A laser scanner of 165 g has to stand level, with its seat 57 mm above a robot's steel base plate. Its base is 50 mm square, with four M3 threads on a 38 mm square underneath, and its head, 44 mm across, rises through a fixed 56 mm hole in a cover above. The head spins at 10 Hz, and the robot rolls over door sills, so the seat must not sway. An upright bracket stands 28 mm ahead of the scanner's axis, and a battery 40 mm behind it; to the sides there is room for 70 mm each way. We build 300 robots a year, for indoor use.

The scanner's screws come from below, so its seat needs open space under it. A hat section gives that, with a leg on each side: one strip of 1.9 mm DC01, laser-cut, bent four times and powder-coated.

The top is 80 mm wide, which leaves room for a driver at screws 38 mm apart. The strip is 50 mm deep, as deep as the scanner, and stays 3 mm clear of the bracket ahead.

Sideways, two legs 50 mm wide and 57 mm high have a stiffness of about 780 N/mm if their ends don't turn. With 0.22 kg on top that is near 300 Hz, far above the head's 10 Hz.

The feet reach 62 mm out and have four 6.6 mm holes for M5 screws. The play, 0.8 mm each way, takes up errors in the holes' places. The cover goes on later and hides these screws, so the fitter can't centre the head in its hole with them; with 6 mm free all round, it needn't be centred.

The model, in CadQuery:

```python
"""Lidar stand."""

import cadquery as cq

FRAME = 1.9
PLATE = 3.04
CLEAR = {2.5: 2.9, 3: 3.4, 4: 4.5, 5: 5.5, 6: 6.6}  # clearance holes
SKIRT_Z = 96
LIDAR_SEAT_Z = 156
LIDAR_SCREWS = 38
LIDAR_STAND_X, LIDAR_STAND_W = 40, 46
BASE_TOP = SKIRT_Z + PLATE


def round_bends(body, r, spots):
    """Fillet the bend edges that cross the XZ plane at the spots."""
    edges = [body.edges(cq.selectors.NearestToPointSelector((x, 0, z))).val() for x, z in spots]
    return body.newObject(edges).fillet(r)


def make_hat(half, height, foot, width):
    """A hat section that stands on the base plate."""
    inside, under = half - FRAME, height - FRAME
    hat = (
        cq.Workplane("XZ")
        .polyline([
            (-foot, 0), (-inside, 0), (-inside, under), (inside, under), (inside, 0), (foot, 0),
            (foot, FRAME), (half, FRAME), (half, height), (-half, height), (-half, FRAME), (-foot, FRAME),
        ])
        .close()
        .extrude(width / 2, both=True)
    )
    # the inner radius of each bend is one thickness
    hat = round_bends(hat, FRAME, [(-half, FRAME), (half, FRAME), (-inside, under), (inside, under)])
    return round_bends(hat, 2 * FRAME, [(-inside, 0), (inside, 0), (-half, height), (half, height)])


height = LIDAR_SEAT_Z - BASE_TOP
stand = (
    make_hat(LIDAR_STAND_X, height, LIDAR_STAND_X + 22, LIDAR_STAND_W + 4)
    .copyWorkplane(cq.Workplane("XY", origin=(0, 0, height)))
    .rarray(2 * LIDAR_STAND_X + 26, 24, 2, 2)
    .hole(CLEAR[6])
    .copyWorkplane(cq.Workplane("XY", origin=(0, 0, height)))
    .rarray(LIDAR_SCREWS, LIDAR_SCREWS, 2, 2)
    .hole(CLEAR[3])
)

result = stand
```
